Design the upper half of a mopping robot's swivelling wheel carrier, which turns in a wet 76 mm well and bears 54 N. From the swivel axis at floor level, 32 by 7 mm wheels turn at x ±22, y 6.8, z 16, on an axle in a 36 by 24.8 by 8 mm frame that rocks 2° each way on 4 mm pins along y; these lie in the joint with the lower half at z 16, which 2.6 mm screws at y ±28 close, seating at z 23. Above, it swivels in a sleeve bored 7.16 mm at z 36.4 and 6.78 mm at z 47.2, under a 22 by 1 mm washer topped at z 36.2; a 2.5 mm drive shaft passes through, its pinion ending at z 33, and a 2.5 mm gear pin hangs at y 6.8, from its tip at z 34.4 to a gear topped at z 29.7. Yearly need: 100,000.

So many axes must agree that they belong in one piece: an ABS injection moulding, 72 mm across, which leaves 2 mm to the well. Its 1.4 mm roof clears the wheels by 1.8 mm when they stand level, and by about 0.9 mm at full tilt.

The hollow pivot is 7 mm thick at its root and tapers to 6.6 mm, so that it follows the sleeve and leaves the mould. Being slim, it rubs at a small radius and swivels easily under traction. The shaft runs in a 3 mm long journal at its foot and clear above.

Walls round the axle's frame hold half of each pin seat. Their end windows stop the tilt at 2°, and under an overload the frame lands on them, which spares the pins.

The gear pin presses into a blind boss that ends 0.3 mm above its gear. Two more bosses take the screws.

The model, in build123d:

```python
"""Turret."""

import math
from build123d import *

WALL = 1.8
THIN = 1.4
WALL_ROUND = WALL / 2
THIN_ROUND = THIN / 2
DRAFT, FINE = 1, 0.5  # degrees: outer walls, bosses, pivot and its bore; chamber walls and screw holes
RUN, PRESS, END_FLOAT = 0.2, 0.04, 0.3  # play of a running fit, grip of a press fit, play along a shaft
BOSS_D = 5.5
PILOT_D = 2.1
GEAR_STEP = 3.6
FIRST_Z = 40.6
OUTPUT_Z = FIRST_Z + 2 * GEAR_STEP
SHAFT_D = 2.5
WHEEL_D = 32
TRACK = 44
AXLE_Z, TRAIL = WHEEL_D / 2, 6.8  # the axle runs behind the swivel, so that a wall turns it
TURRET_D = 72
TURRET_TOP = 35.2
TURRET_BOSS_Z = 23
TURRET_SCREWS = 56
CHAMBER = (33.6, 30)
CHAMBER_WALL = 2
PIVOT_D = 7
PIVOT_FOOT, PIVOT_TOP, JOURNAL_L = 33.3, OUTPUT_Z - 2 * END_FLOAT, 3
PLANET_Z = 23.3
PLANET_FACES = (2.7, 3.7)
PLANET_BOSS_Z = PLANET_Z + sum(PLANET_FACES) + END_FLOAT
PLANET_PIN_L = 11.1
ROCKER_H = 8
ROCK = 2
ROCKER_PIN_D = 4
CUT = Mode.SUBTRACT


def lean(height, angle=DRAFT):
    return height * math.tan(math.radians(angle))


def level(z):
    return Plane.XY.offset(z)


def half_section(*points):
    """An outline of (r, z) points to revolve about Z; a third number rounds that corner."""
    with BuildSketch(Plane.XZ) as section:
        Polygon(*[point[:2] for point in points], align=None)
        for r, z, radius in (point for point in points if len(point) == 3):
            fillet(section.vertices().sort_by_distance((r, z, 0))[0], radius)
    return section.sketch


def rod(d, z0, z1, mode=Mode.ADD):
    """A parallel pin or hole at each current location."""
    with Locations((0, 0, (z0 + z1) / 2)):
        Cylinder(d / 2, abs(z1 - z0), mode=mode)


def stud(d, root, tip, mode=Mode.ADD, draft=FINE):
    """A drafted boss or cored hole at each current location: d across at its tip, wider at its root."""
    radii = (d / 2 + lean(abs(tip - root), draft), d / 2)
    with Locations((0, 0, (root + tip) / 2)):
        Cone(*(radii if tip > root else radii[::-1]), abs(tip - root), mode=mode)


def lead_in(d, z, way, mode=CUT):
    """A chamfer at the mouth of a bore that runs from z in that direction."""
    stud(d - 0.2, z, z + way * 0.4, mode, 45)


def roots(piece, z, way=1):
    """The sharp inside corners where walls, ribs and bosses rise (way 1) or hang (way -1) from a face at height z."""
    floors = [face for face in piece.faces().filter_by(Plane.XY) if abs(face.center().Z - z) < 0.001 and face.normal_at().Z * way > 0]
    rims = {edge for face in floors for edge in face.edges()}
    return ShapeList(edge for face in piece.faces() for edge in face.edges()
                     if edge in rims and face.distance_to(edge @ 0.5 + Vector(0, 0, 0.1 * way)) < 0.02)


def pivot_d(z):
    return PIVOT_D - 2 * lean(z - TURRET_TOP)


def axle_chamber(root):
    """Walls round the axle's frame, the rocker, from root to the axle's level, with half of each seat for the rocker's pins.
    The end walls stop the rocker's tilt, and take an overload straight from its ends."""
    rise, inside = AXLE_Z - root, CHAMBER[1] - 2 * CHAMBER_WALL
    spread = 2 * lean(abs(rise), FINE)
    window = ROCKER_H / 2 / math.cos(math.radians(ROCK)) + lean(CHAMBER[0] / 2, ROCK)
    with BuildPart() as chamber:
        with BuildSketch(level(root)):
            with Locations((0, TRAIL)):
                RectangleRounded(CHAMBER[0] + spread, CHAMBER[1] + spread, 1)
        extrude(amount=rise, taper=FINE)
        with BuildSketch(level(AXLE_Z)):
            with Locations((0, TRAIL)):
                RectangleRounded(CHAMBER[0] - 2 * THIN, inside, WALL_ROUND)
        extrude(amount=-rise, taper=FINE, mode=CUT)
        with BuildSketch(level(AXLE_Z)):
            with Locations((0, TRAIL)):
                Rectangle(TRACK, inside)
        extrude(amount=math.copysign(window, -rise), taper=FINE, mode=CUT)
        with Locations((0, TRAIL, AXLE_Z)):
            Cylinder((ROCKER_PIN_D + RUN) / 2, TRACK, rotation=(90, 0, 0), mode=CUT)
    return chamber.part


def turret_room():
    inside, roof = TURRET_D / 2 - THIN, TURRET_TOP - THIN
    with BuildPart() as room:
        revolve(half_section((0, AXLE_Z), (inside, AXLE_Z), (inside - lean(roof - AXLE_Z), roof, 0.8), (0, roof)), Axis.Z)
    return room.part


def pivot_bore():
    """Clears the drive shaft above its journal."""
    with BuildPart() as bore:
        stud(SHAFT_D + 2 * RUN, PIVOT_TOP, PIVOT_FOOT + JOURNAL_L, draft=DRAFT)
    return bore.part


r, roof, tip = TURRET_D / 2, TURRET_TOP - THIN, pivot_d(PIVOT_TOP) / 2
with BuildPart() as turret:
    revolve(half_section((0, AXLE_Z), (r, AXLE_Z), (r - lean(TURRET_TOP - AXLE_Z), TURRET_TOP, 2), (PIVOT_D / 2, TURRET_TOP),
                         (pivot_d(PIVOT_TOP - 0.3) / 2, PIVOT_TOP - 0.3), (tip - 0.3, PIVOT_TOP), (0, PIVOT_TOP)), Axis.Z)
    add(turret_room(), mode=CUT)
    add(axle_chamber(roof))
    with GridLocations(0, TURRET_SCREWS, 1, 2):
        stud(BOSS_D, roof, TURRET_BOSS_Z, draft=DRAFT)
    with Locations((0, TRAIL)):
        stud(BOSS_D, roof, PLANET_BOSS_Z, draft=DRAFT)
    fillet(roots(turret, roof, -1), THIN_ROUND)
    stud(BOSS_D + 0.5, roof, PIVOT_FOOT, draft=DRAFT)
    add(pivot_bore(), mode=CUT)
    rod(SHAFT_D + RUN, PIVOT_FOOT, PIVOT_FOOT + JOURNAL_L, CUT)
    lead_in(SHAFT_D + RUN, PIVOT_FOOT, 1)
    with Locations((0, TRAIL)):
        rod(SHAFT_D - PRESS, PLANET_BOSS_Z, PLANET_Z + PLANET_PIN_L, CUT)
        lead_in(SHAFT_D - PRESS, PLANET_BOSS_Z, 1)
    with GridLocations(0, TURRET_SCREWS, 1, 2):
        stud(PILOT_D, TURRET_BOSS_Z, roof, CUT)

result = turret.part
```
